- Left arm of a toy robot that sits on a motorcycle. It holds a pose and has no moving joints, but should look jointed.
- Datum: x from the toy's middle, y back from the front axle, z up from the floor.
- Shoulder: body face at x=15, with a round hole 3.4 mm across and 4 mm deep at (y,z) = (46,59.5).
- Hand: must sit round a handlebar grip, 8 mm across, on a cross axis at (0,67), from x=15.4 to 25.5.
- The arm goes on sideways, along x, after the grip is in place.
- Below it, the thigh reaches z=49.7. Above, the head's chin can swing down to z=63 near y=33.
- A child pulls it off by hand; about 15 N should do it.
- Yearly need: 100,000.

Both attachments lie along x, so the arm can be one rigid shell that pushes straight on. It is injection moulded in ABS and left open toward the body. The inner hollows then draw in one direction, with side walls near 1.5 mm in shoulder and forearm. With plain hollows, four places would be too thick and show sink marks: 3 mm behind the shoulder's raised pad, a solid post of 4.4 mm that carries the peg there, 3 mm under the upper arm, and 3.6 mm between elbow and forearm. So the pad is recessed by 1 mm from behind, which leaves 2 mm, or 1.4 mm under its slot. The post stands in that recess. Post and peg are cored from the peg's tip up to x=24.5, by a hole that narrows from 1.6 to 1.4 mm and leaves walls of 1.3 to 1.5 mm in the post and 0.8 mm in the peg. The core pin for it is slender, at 13.2 mm long, so the mould's gate should lie well away from the post. One hollow runs through upper arm and elbow, up to x=21.1. It leaves 1.5 mm under the upper arm, and a web of about 1.6 mm toward the forearm's hollow. The upper arm's face stays 2.4 mm thick.

One peg holds the shoulder. It is 3.28 mm across, slips into the hole, and grips by three crush ribs, 1.6 mm long with a short lead-in, for about 15 N. The cored peg's wall gives by less than 0.01 mm under the ribs, against the 0.04 mm by which each is crushed, so the grip stays. The hand stops the arm from swinging round that single peg. It is an open ring whose bore tapers from 8.25 to 8.07 mm, so it slides over the grip's end without adding to the pull. The ring lies between x=17.2 and 22.4, well within the grip's length.

The elbow stays low, under the chin's swing. Discs with a sunk middle and a bar imitate pivots at elbow and wrist, and shallow slots mark forearm and shoulder.

The part in build123d (millimetres):

```python
"""Arm left."""

from functools import cache
from math import atan2, cos, degrees, radians, sin, tan
from build123d import *

WALL = 1.5
DRAFT = tan(radians(1))
SLIP, GRIP, CRUSH_W = 0.12, 0.08, 0.25  # a peg is so much smaller than its hole; over its ribs so much larger; their width
CRUSH_L = {1: 1.6, 2: 1.1, 3: 0.9, 4: 0.7}  # length of the ribs, by the number of pegs that go in at once; 0.1 lies in the lead-in
LEAD = 0.3  # lead-in of pegs and bores
SEAT = 2.2
PEG_HOLE = 3.4
PEG_DEPTH = 4
SIDE = Plane.YZ
PLAN = Plane.XY


def polar(centre, radius, angle):
    return centre[0] + radius * cos(radians(angle)), centre[1] + radius * sin(radians(angle))


def bearing(a, b):
    return degrees(atan2(b[1] - a[1], b[0] - a[0]))


BODY_HALF = 15
SHOULDER_AT = (46, 59.5)
BAR_Z = 67
GRIP_D = 8
ARM_IN = 15.6
SHOULDER, SHOULDER_X = [(40.4, 65.5), (47.6, 67.7), (52.6, 64.2), (54.3, 58), (52.8, 55.2), (44.9, 51.8), (40.2, 53.2), (37.9, 57.5), (37.4, 62.7)], 25
SHOULDER_PAD, SHOULDER_SLOT = [(42.5, 63.1), (48.3, 65.4), (51.1, 62.4), (52.2, 57.7), (45, 54), (42.4, 56)], ((46.9, 61.2), (47.7, 57.9))
UPPER_ARM, UPPER_ARM_X = [(42, 64.4), (38, 63), (34.9, 60.6), (36, 55.4), (38, 52.6), (43, 52.8)], 23.5
ELBOW_LINK, ELBOW_AT, ELBOW_D, ELBOW_X = [(38, 60.4), (33, 59.6), (22, 58.5), (22, 53), (30, 51.2), (38, 54)], (29.9, 54.3), 8.6, 25
FOREARM, FOREARM_X = [(9.4, 64.2), (16.2, 63.8), (24.8, 60.4), (25.9, 57.2), (23, 52), (19.6, 51.3), (13.6, 54), (9.4, 59.4)], 25
FOREARM_SLOT, WRIST_AT, WRIST_D, WRIST_X = ((21.4, 57), (26, 55.4)), (7.7, 62.6), 7, 24
# Runs from the shoulder's hollow through the elbow, to a web before the forearm's hollow
ARM_HOLLOW = [(41, 61.5), (37.6, 60.6), (35.4, 58.4), (31, 57.6), (26, 57.2), (24.3, 54), (28, 53.2), (31, 53.6), (37, 55.6), (39, 54.1), (42, 54.4)]
HAND_D, HAND_IN, HAND_X, HAND_GAP = 12.4, 17.2, 22.4, (97, 204)


def outline(corners, inset=0.0, r=0.0):
    """A sketch through corners (a, b) or (a, b, radius), drawn in by inset."""
    points = [Vector(c[0], c[1]) for c in corners]
    rings = list(zip(points[-1:] + points[:-1], points, points[1:] + points[:1]))
    way = 1 if sum(p.cross(q).Z for _, p, q in rings) > 0 else -1
    path = []
    for corner, (before, p, after) in zip(corners, rings):
        a, b = (p - before).normalized(), (after - p).normalized()
        half = atan2(a.cross(b).Z, a.dot(b)) / 2
        left, hand = Vector(-(a + b).Y, (a + b).X).normalized(), 1 if half > 0 else -1
        p += left * (way * inset / cos(half))
        radius = corner[2] if len(corner) > 2 else r
        if radius:
            radius = max(radius - inset * way * hand, 0.1)
            run = radius * tan(abs(half))
            path.append((p - a * run, p + left * (hand * radius * (1 / cos(half) - 1)), p + b * run))
        else:
            path.append((p,))
    edges = []
    for here, following in zip(path, path[1:] + path[:1]):
        if len(here) == 3:
            edges.append(Edge.make_three_point_arc(*here))
        edges.append(Edge.make_line(here[-1], following[0]))
    return Face(Wire(edges))


def strip(a, b, width, past=0.0):
    """The corners of a strip from a to b that runs past both ends."""
    way = bearing(a, b)
    a, b = polar(a, -past, way), polar(b, past, way)
    return [polar(a, width / 2, way - 90), polar(b, width / 2, way - 90), polar(b, width / 2, way + 90), polar(a, width / 2, way + 90)]


def rise(start, end, bevel=0.0, inset=0.0):
    """Levels (height, inset) of a drafted wall from start to end, with a bevel at its end."""
    lean = inset + abs(end - start) * DRAFT
    under = [(end - bevel * (1 if end > start else -1), lean - bevel * DRAFT)] if bevel else []
    return [(start, inset), *under, (end, lean + bevel)]


def cone(d, start, end, bevel=0.0):
    """Steps (diameter, height) of a drafted round."""
    return [(d - 2 * inset, height) for height, inset in rise(start, end, bevel)]


def pin(hole, start, end):
    """Steps of a pin that slips into that hole."""
    d, way = hole - SLIP, 1 if end > start else -1
    past = abs(end - start) - LEAD - SEAT
    shank = [(d, start + way * SEAT), (d - 2 * DRAFT * past, end - way * LEAD)] if past > 0.05 else [(d, end - way * LEAD)]
    return [(d, start), *shank, (shank[-1][0] - 2 * LEAD, end)]


def pad(plane, corners, levels, r=0.0, mode=Mode.ADD):
    """Raises an outline through its levels."""
    loft([plane.offset(height) * outline(corners, inset, r) for height, inset in levels], ruled=True, mode=mode)


def soft_pad(plane, corners, levels, r, edge, ends=(-1,)):
    """A pad whose last face, or both, have a rounded edge."""
    with BuildPart(mode=Mode.PRIVATE) as lump:
        pad(plane, corners, levels, r)
        heights = [levels[end][0] for end in ends]
        fillet([e for e in lump.edges() if any(abs(plane.to_local_coords(e @ 0.5).Z - h) < 1e-4 for h in heights)], edge)
    add(lump.part)


def slot(plane, ends, width, levels, mode=Mode.ADD):
    pad(plane, strip(*ends, width, width / 2), levels, width / 2 - 0.05, mode)


def turn(plane, at, steps, mode=Mode.ADD):
    """Revolves steps (diameter, height) about the plane's normal through at."""
    half = [(0, steps[0][1]), *steps, (0, steps[-1][1])]
    section = Face(Wire.make_polygon([plane.from_local_coords((at[0], at[1] - d / 2, height)) for d, height in half]))
    revolve(section, Axis(plane.from_local_coords(tuple(at)), plane.z_dir), mode=mode)


def prism(plane, sketch, start, end, mode=Mode.ADD):
    extrude(plane.offset(start) * sketch, end - start, dir=plane.z_dir, mode=mode)


def crush_ribs(plane, at, root, crest, start, end, angle=0):
    """Three narrow ribs round at, between two diameters, which run from start to end and then taper off."""
    steps, arc = [(root, start), (crest, start), (crest, end), (root, end + 0.8 * (1 if end > start else -1))], degrees(2 * CRUSH_W / crest)
    for k in range(3):
        section = Face(Wire.make_polygon([plane.from_local_coords((*polar(at, d / 2, angle + 120 * k - arc / 2), height)) for d, height in steps]))
        revolve(section, Axis(plane.from_local_coords(tuple(at)), plane.z_dir), arc)


def peg(plane, at, hole, shoulder, tip, ribs, angle=0):
    """A pin with crush ribs of that length next to its shoulder."""
    turn(plane, at, pin(hole, shoulder, tip))
    crush_ribs(plane, at, hole - 2 * SLIP, hole + GRIP, shoulder, shoulder + ribs * (1 if tip > shoulder else -1), angle)


CUT = Mode.SUBTRACT


def joint_cap(at, d, start, face, angle):
    """A mock pivot: a disc with a sunk middle and a bar across it."""
    turn(SIDE, at, cone(d, start, face, 0.4))
    turn(SIDE, at, cone(0.7 * d, face, face - 0.4, 0.3), CUT)
    slot(SIDE, (polar(at, -0.14 * d, angle), polar(at, 0.14 * d, angle)), 1.2, rise(face - 0.4, face - 0.1))


@cache
def make_arm_left():
    hand, tip = (0, BAR_Z), BODY_HALF - PEG_DEPTH + 0.3
    root = SHOULDER_X - WALL + 1  # floor of the recess behind the shoulder's pad, on which the peg's post stands
    with BuildPart() as arm:
        pad(SIDE, FOREARM, rise(ARM_IN, FOREARM_X, 1.2), 1.7)
        prism(PLAN, outline([(FOREARM_X + 0.3, 14.5), (FOREARM_X - 3.6, 9), (FOREARM_X + 1, 9)]), 45, 70, CUT)  # tapers to the wrist
        slot(SIDE, FOREARM_SLOT, 2, rise(FOREARM_X, FOREARM_X - 0.5), CUT)
        pad(SIDE, SHOULDER, rise(ARM_IN, SHOULDER_X, 1.4), 2)
        soft_pad(SIDE, SHOULDER_PAD, rise(SHOULDER_X - 1.2, SHOULDER_X + 1.5), 1.4, 0.6)
        slot(SIDE, SHOULDER_SLOT, 1.3, rise(SHOULDER_X + 1.5, SHOULDER_X + 0.9), CUT)
        soft_pad(SIDE, UPPER_ARM, rise(ARM_IN, UPPER_ARM_X), 1.2, 0.7)
        soft_pad(SIDE, ELBOW_LINK, rise(ARM_IN, UPPER_ARM_X - 1), 1.2, 0.6)
        joint_cap(ELBOW_AT, ELBOW_D, ARM_IN, ELBOW_X, 25)
        joint_cap(WRIST_AT, WRIST_D, ARM_IN, WRIST_X, 40)
        turn(SIDE, hand, cone(HAND_D, HAND_IN, HAND_X, 0.4))
        turn(SIDE, hand, cone(GRIP_D + 0.25, HAND_X, HAND_IN), CUT)
        pad(SIDE, [hand, *(polar(hand, HAND_D, angle) for angle in HAND_GAP)], rise(HAND_X, HAND_IN), mode=CUT)
        for angle in HAND_GAP:  # round finger tips
            turn(SIDE, polar(hand, (HAND_D + GRIP_D + 0.2) / 4, angle), cone(2, HAND_IN, HAND_X - 0.1, 0.3))
        # hollow from behind
        pad(SIDE, SHOULDER, rise(ARM_IN, SHOULDER_X - WALL, 0.6, WALL), mode=CUT)
        pad(SIDE, SHOULDER_PAD, rise(SHOULDER_X - WALL, root, inset=WALL), mode=CUT)
        pad(SIDE, ARM_HOLLOW, rise(ARM_IN, UPPER_ARM_X - 2.4), mode=CUT)
        pad(SIDE, [(13, 63.9), *FOREARM[1:7], (12, 56.2)], rise(ARM_IN, FOREARM_X - 2, inset=WALL), mode=CUT)
        pad(SIDE, [(10.9, 62.6), (15.6, 62.2), (15.6, 55.8), (13.6, 56.4), (10.9, 60)], rise(ARM_IN, FOREARM_X - 4.2), mode=CUT)
        turn(SIDE, ELBOW_AT, cone(ELBOW_D - 2 * WALL, ARM_IN, ELBOW_X - 2), CUT)
        turn(SIDE, WRIST_AT, cone(WRIST_D - 2 * WALL, ARM_IN, WRIST_X - 2), CUT)
        turn(SIDE, SHOULDER_AT, cone(4.4, root, BODY_HALF))
        peg(SIDE, SHOULDER_AT, PEG_HOLE, BODY_HALF, tip, CRUSH_L[1])
        turn(SIDE, SHOULDER_AT, [(1.6, tip), (1.4, root)], CUT)  # cored from the peg's tip
    return arm.part


result = make_arm_left()
```
